Five crimped contacts of a 250 V charging inlet enter their housing from behind. This piece backs and separates them. Datum: AC axis on the gasket's back, z rearward, x as seen from behind; mm.

| Contact | At | Collar, 2 thick | Barrel, to z | Seal's seat |
|---|---|---|---|---|
| 2 power | (±7.85, 6.8) | 9 | 5.4, 13 | 8 |
| Earth | (0, -10.6) | 12.6 | 9, 15 | 11.4 |
| 2 pilot | (±10.65, -5.6) | 5.6 | 2.6, 13 | 4.2 |

- Collars start at z = 0; one may take 100 N rearward.
- Lead seals need seats 6 deep, closed by a cap at z = 24.
- The cap is 43 inside; its 47 rim and three 6.6 bosses land at z = 4.5.
- Housing posts, 6.6 across, end at z = 2: (0, 18.7), (±13, -13.4). They set the gasket's squeeze. A 2.9 tapping screw runs from each of the cap's bosses through this piece into the post.
- A resistor in a 5 mm rubber cup at (-4.6, -2.2) sends leads to earth and left pilot.
- V-0, -30 to +50 °C, 20,000 yearly.

Each contact gets its own tube, which does three jobs along its length: a pocket backs the collar, a bore insulates the barrel, and a seat at the end takes the lead's seal. The tubes stand on a plate 47 mm across and 4.5 mm thick, and end at 24 mm, where the cap shuts the seals in.

- **Ledges:** a power pin's collar rests on a ring from about 6.2 to 9 mm across, so 100 N gives 100 / 34 mm² = 3 MPa. The left pilot's ledge is the weakest: its ring from 3.3 to 5.6 mm across has 16 mm², of which the resistor's pocket takes 5, so 100 N gives 100 / 11 mm² = 9 MPa. PA6-GF30 bears that too.
- **Stops:** three sockets, 6.8 mm wide and 2 mm deep, land on the posts. The gasket's squeeze therefore doesn't depend on how hard the screws are driven.
- **Resistor:** a pocket joins its place to the earth and left pilot bores, so that the slack leads can cross. It is roofed before the seal seats.
- **Webs:** the slender pilot tubes are tied to the earth's tube.
- **Making:** PA6-GF30 V0 is stiff, insulates and meets the flame rating. All hollows lie along one axis, so the injection mould needs no slides.

CAD program (FreeCAD, mm):

```python
"""AC retainer. Stands behind the five collars; each barrel lies in its own tube, which ends in a seat for a wire seal"""

import FreeCAD as App
import Part
from FreeCAD import Vector
from math import radians, tan

DRAFT = 0.5
PLAY = 0.2
POWER_AT, SIGNAL_AT, EARTH_AT = [(-7.85, 6.8), (7.85, 6.8)], [(-10.65, -5.6), (10.65, -5.6)], (0, -10.6)
BASE_T = 4.5
AC_TAIL = dict(collar=9, collar_t=2, barrel=5.4, seat=8, seat_l=6)
EARTH_TAIL = dict(collar=12.6, collar_t=2, barrel=9, seat=11.4, seat_l=6)
SIGNAL_TAIL = dict(collar=5.6, collar_t=2, barrel=2.6, seat=4.2, seat_l=6)
AC_CONTACTS = [(POWER_AT, AC_TAIL), ([EARTH_AT], EARTH_TAIL), (SIGNAL_AT, SIGNAL_TAIL)]
LEAD_IN = 0.4
SCREW_HOLE = 3.3
SCREW_BOSS = 6.6
SPIGOT = 2
REAR_D = 47
RETAINER_L = 24
CAP_SCREWS = [(0, 18.7), (-13, -13.4), (13, -13.4)]
PROXIMITY_AT = SIGNAL_AT[0]
RESISTOR_AT = (-4.6, -2.2)
CUP_D = 5


def rod(d, start, end, taper=DRAFT, at=(0, 0)):
    """A round boss or cored hole: d across at z = start, narrowing toward z = end."""
    radii = [d / 2, d / 2 - abs(end - start) * tan(radians(taper))]
    if end < start:
        radii.reverse()
    return Part.makeCone(radii[0], radii[1], abs(end - start), Vector(at[0], at[1], min(start, end)))


def rounded_outline(points, r, z):
    """A wire at height z, r outside the counterclockwise points, with round corners."""
    corners = [Vector(x, y, z) for x, y in points]
    edges = []
    for i, p in enumerate(corners):
        before, after = corners[i - 1], corners[(i + 1) % len(corners)]
        come = (p - before).normalize()
        go = (after - p).normalize()
        side_in = Vector(come.y, -come.x, 0) * r
        side_out = Vector(go.y, -go.x, 0) * r
        tip = (come - go).normalize() * r
        edges.append(Part.Arc(p + side_in, p + tip, p + side_out).toShape())
        edges.append(Part.LineSegment(p + side_out, after + side_out).toShape())
    return Part.Wire(edges)


def drafted_block(points, r, height):
    """A block with round corners that stands on z = 0 and narrows upward."""
    bottom = rounded_outline(points, r, 0)
    top = rounded_outline(points, r - height * tan(radians(DRAFT)), height)
    return Part.makeLoft([bottom, top], True, True)


def contact_room(body, at, tail, depth, top):
    """Cuts a pocket with a ledge for the collar, room for the crimped barrel, and a seat with a lead-in for the lead's seal."""
    seat = top - tail["seat_l"]
    body = body.cut(rod(tail["collar"] + 0.3, tail["collar_t"], 0, -DRAFT, at))
    body = body.cut(rod(1.025 * tail["barrel"] + 0.35, depth, 0, -DRAFT, at))
    body = body.cut(rod(tail["seat"], seat, top, -DRAFT, at))
    return body.cut(rod(tail["seat"] + 2 * LEAD_IN, top, top - 1, 22, at))


def post_socket(body, at):
    body = body.cut(rod(SCREW_BOSS + PLAY, SPIGOT, 0, -DRAFT, at))
    return body.cut(rod(SCREW_HOLE, BASE_T, SPIGOT, -DRAFT, at))


def resistor_pocket(grow, height):
    """The room for the proximity resistor's slack leads."""
    return drafted_block([EARTH_AT, RESISTOR_AT, PROXIMITY_AT], grow, height)


seat = RETAINER_L - AC_TAIL["seat_l"]
retainer = rod(REAR_D, BASE_T, 0)
retainer = retainer.fuse(resistor_pocket(2.6, seat + 0.5)).removeSplitter()
for at in SIGNAL_AT:  # webs tie the pilots' tubes to the earth's
    retainer = retainer.fuse(drafted_block([EARTH_AT, at], 3.6 / 2, RETAINER_L - 1)).removeSplitter()
retainer = retainer.fuse(rod(CUP_D + 3.6, seat + 0.5, 0, -DRAFT, RESISTOR_AT)).removeSplitter()
for places, tail in AC_CONTACTS:
    for at in places:
        retainer = retainer.fuse(rod(tail["seat"] + 2.6, RETAINER_L, 0, -DRAFT, at)).removeSplitter()
        retainer = contact_room(retainer, at, tail, seat, RETAINER_L)
retainer = retainer.cut(resistor_pocket(1, seat - 1))
retainer = retainer.cut(rod(CUP_D + 0.6, 0, seat - 1, at=RESISTOR_AT))
for at in CAP_SCREWS:
    retainer = post_socket(retainer, at)

result = retainer.removeSplitter()
Part.show(result)
```
